Cover for the rear post of a dining-room robot, seen from behind.

- Datum: robot's centre, x forward, z from the floor.
- Tub below: top at z = 320, 506 x 434 mm in plan, 113 mm corners; the cover flows into it.
- Liner on the tray side: ends at x = -213.7. Its screw seats end at x = -226, y = 0, z = 440, 690, 890 and 1,070, for 4.2 mm thread-forming screws.
- Two uprights inside: x = -205 to -225, y = ±30 to ±70, up to z = 1,080.
- Two steel straps, 24 mm high, cross at z = 552 and 973, x = -225 to -229, and stick out at both sides.
- Cup holders, 104 mm across, are centred at x = -283, y = ±118.
- Wiped daily, with spilled drinks. One a robot, 1,000 a year.

ABS, moulded with a 3 mm wall, gives the flare into the tub and a closed, rounded top in one piece. The flare slopes most at the sides of its foot. Even a wall of 3.9 mm, measured level, would be only about 1.8 mm thick across the slope there, while the upright rear had the full 3.9 mm. So the flare's inner corners are tighter than the outer ones, by 9.2 mm in radius at the foot, and the wall is about 2.9 to 3.2 mm thick all round, measured square to its outer face. The liner's designer is asked to move the liner's edges in by up to 2.3 mm between z = 320 and 400, to suit.

The post is 195 mm wide at the liner and narrows rearward with cheeks slanted 40 degrees. That leaves about 8 mm to the cup holders' rims while the uprights still fit inside. The top is an arch at z = 1,120, 40 mm over the uprights.

The straps leave through notches open toward the liner, so the shell pushes on from behind with the straps already fitted. Each notch widens from 25 to 27 mm toward its mouth, as draft. Four bosses on the centre line, 22 mm long, take screws from the tray side, so the rear face has no screws. The bosses' own walls are 3 mm thick at the root, where 1.8 mm is the usual limit on a 3 mm wall, and alone they would leave sink marks on that face. So each boss has a groove round its root, 2 mm wide and 1 mm deep in the wall, and its pilot hole goes 1 mm into the wall too. The largest ball that fits into the plastic at the root is then 3.1 mm across instead of 3.7 mm; a boss wall of 1.8 mm without a groove would have 3.3 mm. The gate is sunk 0.5 mm in the lower edge and trimmed.

The part in CadQuery (millimetres):

```python
"""Post shell."""

from math import cos, radians, sin, sqrt, tan
import cadquery as cq

WALL = 3
SEAM = 0.3
GATE_POCKET_W, GATE_POCKET_DEPTH = 9, 0.5  # a gate in a seam is sunk, so that its vestige clears the neighbour
DRAFT = 0.8  # degrees, on bosses and wells
BOSS_D, BOSS_PILOT = 8.4, 3.3  # for 4.2 thread-forming screws
BOSS_GROOVE_D, BOSS_GROOVE_DEPTH = 13.2, 1  # round a boss's root, 2 mm wide, against sink marks
BASE_L, BASE_W, BASE_R = 516, 444, 118
CORNER_X, CORNER_Y = BASE_L / 2 - BASE_R, BASE_W / 2 - BASE_R
TUB_TOP = 320
TUB_SHOULDER = 5
TUB_SECTION = (BASE_L / 2 - TUB_SHOULDER, CORNER_Y, BASE_R - TUB_SHOULDER, 1)
POST_SECTION, POST_SEAM = (251, 60, 14, 40), 214
FLARE_TOP, FLARE_ROWS = 400, 9
FLARE_TUCK = 2.07  # at the foot, the inner corners' radius is smaller by so many walls more
POST_TOE, POST_SWEEP_TOP = 186, 362
POST_TOP = 1120
POST_ARCH = 72
LINER_X = 202
POST_SCREWS, POST_WELL = [(0, z) for z in (440, 690, 890, 1070)], 24
POST_GATE = (WALL / 2 - TUB_SECTION[0], 0, TUB_TOP + SEAM)
CUP_Z = (484, 905)
STRAP_Z = 56
STRAP_H = 24
HEAVY_T = 4
UPRIGHT_T = 20
UPRIGHT_X = LINER_X + WALL + UPRIGHT_T / 2
UPRIGHT_OUT = UPRIGHT_X + UPRIGHT_T / 2


def peg(d, length):
    """A drafted boss or core pin: its small end on z = 0, its root below."""
    return cq.Solid.makeCone(d / 2 + length * tan(radians(DRAFT)), d / 2, length, cq.Vector(0, 0, -length))


def pilot(d, depth):
    """The drafted hole of a thread-forming screw, down from z = 0."""
    taper = depth / 2 * tan(radians(0.55))
    return cq.Solid.makeCone(d / 2 - taper, d / 2 + taper, depth, cq.Vector(0, 0, -depth))


def half_width(section, x):
    """How far a section reaches to each side at x."""
    face, cy, r, slant = section
    ahead, a = x - (face - r), radians(slant)
    return cy + (sqrt(r * r - ahead * ahead) if ahead > r * sin(a) else (r - ahead * sin(a)) / cos(a))


def outline(section, z, back, wall=0):
    """A flat face to the rear, round corners and slanted cheeks that run to x = -back."""
    face, cy, r, slant = section
    cx, r, a = face - r, r - wall, radians(slant)
    wide, corner = half_width((cx + r, cy, r, slant), back), (cx + r * sin(a), cy + r * cos(a))
    middle = (radians(90) - a) / 2
    bulge = (cx + r * cos(middle), cy + r * sin(middle))
    return (
        cq.Workplane(cq.Plane((0, 0, z), (-1, 0, 0), (0, 0, 1)))
        .moveTo(cx + r, -cy)
        .lineTo(cx + r, cy)
        .threePointArc(bulge, corner)
        .lineTo(back, wide)
        .lineTo(back, -wide)
        .lineTo(corner[0], -corner[1])
        .threePointArc((bulge[0], -bulge[1]), (cx + r, -cy))
        .close()
        .val()
    )


def flare(section, z):
    """The section at z, on the way from the tub's plan to a column's."""
    share = sin(radians(90 * (z - TUB_TOP) / (FLARE_TOP - TUB_TOP)))
    return tuple(a + (b - a) * share for a, b in zip(TUB_SECTION, section))


def flare_levels(start=TUB_TOP + SEAM):
    return [start + (FLARE_TOP - start) * k / (FLARE_ROWS - 1) for k in range(FLARE_ROWS)]


def post_bay():
    """The tray bay from the side: the white edge comes down a column and sweeps into the tub's rim."""
    return (
        cq.Workplane("XZ")
        .moveTo(-POST_TOE, TUB_TOP + 1.5)
        .lineTo(-POST_TOE, 200)
        .lineTo(0, 200)
        .lineTo(0, 1300)
        .lineTo(-POST_SEAM, 1300)
        .lineTo(-POST_SEAM, POST_SWEEP_TOP)
        .tangentArcPoint((-POST_TOE, TUB_TOP + 1.5), relative=False)
        .close()
        .extrude(400, both=True)
    )


def arch(section, back, wall):
    """A section run up from the flare and over the post's arched top."""
    face, cy, r, slant = section
    centre_y, centre_z = half_width(POST_SECTION, POST_SEAM) - POST_ARCH, POST_TOP - POST_ARCH
    sketches = []
    for x in (back, face - wall):
        reach = cy + (r - wall - (x - face + r) * sin(radians(slant))) / cos(radians(slant)) - centre_y
        sketch = cq.Sketch().rect(2 * (centre_y + reach), 2 * (centre_z + reach)).vertices().fillet(reach)
        sketches.append(sketch.moved(cq.Location(cq.Vector(0, 0, -x))))
    above = cq.Workplane("XY", origin=(0, 0, FLARE_TOP)).box(1000, 1000, 1000, centered=(True, True, False))
    return (
        cq.Workplane("YZ")
        .placeSketch(*sketches)
        .loft(ruled=True)
        .faces("<X")
        .edges()
        .fillet(r - wall)
        .intersect(above)
    )


def gate_pocket(gate):
    """Across the edge of a wall that faces along x."""
    return cq.Workplane("XY", origin=gate).box(3 * WALL, GATE_POCKET_W, 2 * GATE_POCKET_DEPTH)


def post_flare(wall):
    """The outlines of the post's flare. Tighter inner corners keep its wall even, measured square to the outer face."""
    rows = []
    for k, z in enumerate(flare_levels()):
        face, cy, r, slant = flare(POST_SECTION, z)
        tuck = wall * FLARE_TUCK * cos(radians(90 * k / (FLARE_ROWS - 1))) ** 2
        rows.append(outline((face, cy, r - tuck, slant), z, CORNER_X - 20, wall))
    return rows


def post_body(wall=0):
    foot = cq.Workplane(obj=cq.Solid.makeLoft(post_flare(wall)))
    return foot.union(arch(POST_SECTION, POST_SEAM - 10, wall))


def strap_notches():
    """Where the cup brackets leave the post."""
    notches = cq.Workplane("XZ")
    x = -UPRIGHT_OUT - HEAVY_T - 0.5
    for cup_z in CUP_Z:
        z = cup_z + STRAP_Z + STRAP_H / 2
        notches = notches.polyline([
            (x, z - STRAP_H / 2 - 0.5),
            (x + 20, z - STRAP_H / 2 - 1.5),
            (x + 20, z + STRAP_H / 2 + 1.5),
            (x, z + STRAP_H / 2 + 0.5),
        ]).close()
    return notches.extrude(400, both=True)


def at_screws(tool):
    """The tool at each of the post's screws, its z pointing forward."""
    return (
        cq.Workplane("YZ", origin=(-LINER_X - POST_WELL, 0, 0))
        .pushPoints(POST_SCREWS)
        .eachpoint(lambda place: tool.moved(place), True)
    )


length = POST_SECTION[0] - WALL - LINER_X - POST_WELL
result = (
    post_body()
    .cut(post_bay())
    .cut(post_body(WALL))
    .cut(strap_notches())
    .cut(gate_pocket(POST_GATE))
    .cut(at_screws(pilot(BOSS_GROOVE_D, length + BOSS_GROOVE_DEPTH)))  # the boss fills all of this but the groove in the wall
    .union(at_screws(peg(BOSS_D, length + BOSS_GROOVE_DEPTH + 1)))
    .cut(at_screws(pilot(BOSS_PILOT, length + BOSS_GROOVE_DEPTH)))
)
```
